Fitters empty the oil from our diffusion pump through a side drain, cold, before each cleaning. This part carries the oil out through the casing wall and receives the plug. We need 300 a year.

The casing is a 304 tube, 184 mm outside with a 2 mm wall. It has a 10.4 mm hole whose centre is 11.5 mm above the casing's lower edge; the boiler floor inside is at 9 mm. Oil should drain down to that floor.

The plug has a 24 mm head that must stop metal to metal. Behind the head are a 12.8 mm collar, 1.8 mm long, and an M12 x 1.75 thread reaching 17 mm in. An FKM O-ring, 12.37 x 2.62 mm, sits on the collar and needs 20 to 28% squeeze.

At work the boiler is at 240 °C, with vacuum inside and air outside. Allow 5 N m on the plug.

The plug needs a body 24 mm across, but the drain's axis is only 11.5 mm above the casing's edge. A 24 mm body against the wall would hang over that edge and could not be welded all round. So the boss stands off on a stub, 10 mm in diameter and 17 mm long, that enters the casing hole. The thin stub also slows the heat on its way to the rubber seal.

Both are turned from one 304 bar. The 5 mm bore has its lowest point 11.5 - 2.5 = 9 mm above the casing's edge, level with the boiler floor. The wrench twists the stub with 5,000 / 184 = 27 MPa.

The M12 thread runs 21 mm deep, 4 mm past the plug's tip, so the plug stops on its head. At the mouth a recess, 19.3 mm wide and 2 mm deep, squeezes the O-ring by (2.62 - 2) / 2.62 = 24%.

CAD program (CadQuery, mm):

```python
"""Drain boss, drawn upright: its axis is Z, the plug's mouth lies on z = 0 and the stub points down, toward the casing."""

from math import radians, tan
import cadquery as cq

EDGE = 0.5  # chamfer on turned edges
DRAIN_BORE, STUB_D, STUB_L, BOSS_D, BOSS_L = 5, 10, 17, 24, 29
PLUG_M = 12
PLUG_TAP = 21
PLUG_DRILL = 24
PLUG_CORE = 10.2
SEAL_D = 19.3
SEAL_DEPTH = 2

stub = cq.Workplane("XY").circle(STUB_D / 2).extrude(-(BOSS_L + STUB_L))

core = PLUG_CORE / 2
drill = (
    cq.Workplane("XZ")
    .polyline([(0, 0), (core, 0), (core, -PLUG_DRILL), (0, -PLUG_DRILL - core * tan(radians(20)))])
    .close()
    .revolve(360, (0, 0), (0, 1))
)

result = (
    cq.Workplane("XY")
    .circle(BOSS_D / 2)
    .extrude(-BOSS_L)
    .edges("%CIRCLE")
    .chamfer(EDGE)
    .union(stub)
    .faces(">Z")
    .workplane(origin=(0, 0, 0))
    .hole(DRAIN_BORE)
    .cut(drill)
    .faces(">Z")
    .workplane(origin=(0, 0, 0))
    .hole(PLUG_M, PLUG_TAP)
    .faces(">Z")
    .workplane(origin=(0, 0, 0))
    .hole(SEAL_D, SEAL_DEPTH)
)
```
